Design the spindle that turns the table of a welding positioner. All distances run down from the table's underside. Two ball bearings of 40 mm bore, with a spacer between them, take 20 to 70 mm. A gear with a 38 mm bore and an 8 x 7 x 16 mm key takes 70 to 90 mm, and an M35 x 1.5 lock nut takes 90 to 99 mm. The table is 14 mm thick with a 50 mm bore, held by four M8 screws on a 72 mm circle. A chuck on top of it is centred by a 50 mm bore too. A 20 mm hose must pass through the middle. The gear gives 30 N·m, or 45 N·m for a second, and the tipped load bends the spindle with 36 N·m at the upper bearing. Grinding dust is about. Quantity: 200 a year.

Everything below the table goes on from underneath, so the diameters step down: 48 mm shoulder, 40 mm bearing seat, 38 mm gear seat, M35 thread. The lock nut then clamps gear, bearing rings and spacer against the one shoulder.

The hose sets the bore at 25 mm. At the bearing seat the section modulus is still 5,300 mm³, so 36 N·m gives under 7 MPa. The thinnest wall is 2.5 mm, below the 4 mm deep keyway. At 45 N·m the key carries 45 / 0.019 = 2.4 kN, about 100 MPa on its flank, which C45 takes without hardening.

The piece is turned from bar with bearing and gear seats in one holding, so that they share an axis, and the bearing seats are then ground. A 90 mm flange, 12 mm thick, carries the table's four tapped holes. The 49.95 mm spigot above it is 18 mm long. It passes through the table and stands 4 mm proud to centre the chuck.

CAD program (CadQuery, mm):

```python
"""Spindle. Z points up, and the table's underside is at z = 76."""

import cadquery as cq

KEY_W = 8
KEY_L = 16
KEY_DEEP = 4
BEARING_BORE = 40
BEARING_W = 15
BEARING_ZS = (6, 41)
BEARING_TOP = BEARING_ZS[1] + BEARING_W
SPINDLE_BORE = 25
SPINDLE_END = -24
GEAR_SEAT_D = 38
GEAR_SEAT_END = -12.5
NUT_THREAD = 35
SPINDLE_SHOULDER_D, SPINDLE_FLANGE_D, SPINDLE_FLANGE_T, SPIGOT_D, SPINDLE_KEY_Z = 48, 90, 12, 50, -3
TABLE_T = 14
TABLE_UNDER = 76
TABLE_SCREW_D = 8  # a tapped hole is drawn at its major diameter
TABLE_SCREW_R = 36
TABLE_TOP = TABLE_UNDER + TABLE_T
SPINDLE_OUTLINE = [(SPINDLE_BORE, SPINDLE_END, 0.5), (NUT_THREAD, SPINDLE_END, 1), (NUT_THREAD, GEAR_SEAT_END - 3), (32.6, GEAR_SEAT_END - 3), (32.6, GEAR_SEAT_END),
                   (GEAR_SEAT_D - 0.04, GEAR_SEAT_END, 0.5), (GEAR_SEAT_D - 0.04, BEARING_ZS[0] + 0.6), (BEARING_BORE + 0.01, BEARING_ZS[0] + 0.6, 0.5), (BEARING_BORE + 0.01, BEARING_TOP),
                   (SPINDLE_SHOULDER_D, BEARING_TOP), (SPINDLE_SHOULDER_D, TABLE_UNDER - SPINDLE_FLANGE_T), (SPINDLE_FLANGE_D, TABLE_UNDER - SPINDLE_FLANGE_T, 0.8), (SPINDLE_FLANGE_D, TABLE_UNDER, 0.5),
                   (SPIGOT_D - 0.05, TABLE_UNDER), (SPIGOT_D - 0.05, TABLE_TOP + 4, 1), (SPINDLE_BORE, TABLE_TOP + 4, 1)]


def chamfered(outline):
    """(radius, z) points of a turned outline given as (diameter, z) or (diameter, z, chamfer)."""
    points = [cq.Vector(p[0] / 2, p[1]) for p in outline]
    out = []
    for k, (p, given) in enumerate(zip(points, outline)):
        out += [p + (q - p).normalized() * given[2] for q in (points[k - 1], points[(k + 1) % len(points)])] if len(given) > 2 else [p]
    return [(p.x, p.y) for p in out]


screw_holes = (
    cq.Workplane("XY", origin=(0, 0, TABLE_UNDER))
    .polarArray(TABLE_SCREW_R, 15, 360, 4)
    .circle(TABLE_SCREW_D / 2)
    .extrude(-SPINDLE_FLANGE_T)
)

# A closed shaft keyway towards +x.
keyway = (
    cq.Workplane("YZ", origin=(GEAR_SEAT_D / 2 - KEY_DEEP, 0, SPINDLE_KEY_Z))
    .slot2D(KEY_L, KEY_W, 90)
    .extrude(KEY_DEEP + 1)
)

spindle = (
    cq.Workplane("XZ")
    .polyline(chamfered(SPINDLE_OUTLINE))
    .close()
    .revolve(360, (0, 0, 0), (0, 1, 0))
    .cut(screw_holes)
    .cut(keyway)
)

result = spindle
```
